Design the standing part that carries cooling water, 2 l/min at 20 °C and up to 6 bar, to the hot blind end of a turning shaft's 12.5 mm bore, from where the water returns round its outside; the loop holds inhibitor and under 25 ppm of chloride, and may lose 0.5 bar in all. Measured from the end face of the brass elbow that carries the part, an M8 x 0.75 thread runs 10 mm into the elbow, with a 7.25 mm hole beyond, and the shaft's bore ends 429.5 mm the other way. A plastic guide, 10 mm long with a 6.9 mm hole, is pushed on from the free end to centre the part in the bore, which turns at up to 1,500 rpm, and the returning water pushes that guide toward the elbow; 200 parts are needed a year.

Water must reach the blind end and still have room to come back. A 316 stainless tube, 8 mm outside, leaves π/4 x (12.5² - 8²) = 72 mm² round it, and 316 suits this low-chloride water. It is cut from tube and turned at the ends.

The M8 thread is cut straight into the outside. With a 5 mm bore, 1 mm of wall remains under it; a 6 mm bore would leave half that. Water runs at 33,300 mm³/s / 19.6 mm² = 1.7 m/s, and I expect a loss of about 0.04 bar, small against the 0.5 bar allowed.

The tube is 429.5 mm long. With 8 mm screwed into the elbow, it ends 8 mm before the blind end, where the water turns through π x 5 x 8 = 126 mm², over six times the bore.

The last 12 mm are turned to 7 mm, a 0.1 mm press in the guide. The shoulder behind stops the guide where the water pushes it, and a 0.5 mm chamfer starts it on.

The model, in OpenSCAD:

```openscad
// Inner tube. Z = 0 is its free end, in the shaft; the elbow's end face lies at Z = 421.5.
// ELBOW_Z (where the elbow's two passages cross) and TUBE_START (the free end)
// count from the flange face of the shaft's housing, and only give the length.

$fn = 96;

TUBE_THREAD = [8, 0.75];
ELBOW_Z = 420;
ELBOW_SHANK = 28.5;
TUBE_BORE = 5;
TUBE_START = -30;
TUBE_IN = 8;
TUBE_TIP_D = 7;
GUIDE_Z = 2;
GUIDE_L = 10;
TUBE_L = ELBOW_Z - ELBOW_SHANK + TUBE_IN - TUBE_START;
TIP_CHAMFER = 0.5;
THREAD_CHAMFER = 0.6;

INNER_TUBE = [
    [TUBE_BORE / 2, 0],
    [TUBE_TIP_D / 2 - TIP_CHAMFER, 0],
    [TUBE_TIP_D / 2, TIP_CHAMFER],
    [TUBE_TIP_D / 2, GUIDE_Z + GUIDE_L],
    [TUBE_THREAD[0] / 2, GUIDE_Z + GUIDE_L],
    [TUBE_THREAD[0] / 2, TUBE_L - THREAD_CHAMFER],
    [TUBE_THREAD[0] / 2 - THREAD_CHAMFER, TUBE_L],
    [TUBE_BORE / 2, TUBE_L]
];

rotate_extrude()
    polygon(INNER_TUBE);
```
